A benchtop spectrophotometer for 190 to 1,100 nm sends a small, steady share of its light to a reference photodiode, so that lamp drift cancels, and lets the rest run on to the sample. Measured from the point where the horizontal beam meets this part's upright face at 45°, the light comes from a slit 0.3 mm wide and 2 mm high, 24 mm away, and spreads by 25 mm in 121 mm; the share turns through 90° toward a 20 mm lens seated 45 mm away behind a 10 mm bore, and the part stands against a flat bracket leg 22 mm wide, which ends 15 mm above the beam and has a 14 mm hole centred on it. Nothing moves or loads it in its dry, closed room, and 3,000 are needed a year.

Only a small share of the light may be taken, at every wavelength from 190 nm up. A bare plate of quartz glass does this without a coating: at 45° each face reflects about 4%, rising to 6% at 190 nm, so the two together give about 8 to 11%. Ordinary glass would absorb the short ultraviolet.

It is cut from polished sheet, so both optical faces come ready made. At 1 mm thick it shifts the passing beam sideways by only 0.3 mm, and the second face's reflection lies 0.8 mm beside the first, so most of both enters the 10 mm bore before the lens.

The beam is 24 x 25 / 121 = 5 mm wide here, which the 45° face stretches to about 7 mm. A 20 mm square covers that and the bracket's 14 mm hole, with at least 3 mm all round for adhesive outside the light. It also stays 1 mm inside both sides of the 22 mm leg.

The part in CadQuery (millimetres):

```python
"""Partial reflector, drawn lying flat: its back, at z = 0, goes against the bracket, and the beam meets its front at (0, 0, 1)."""

import cadquery as cq

result = cq.Workplane("XY").box(20, 20, 1, centered=(True, True, False))
```
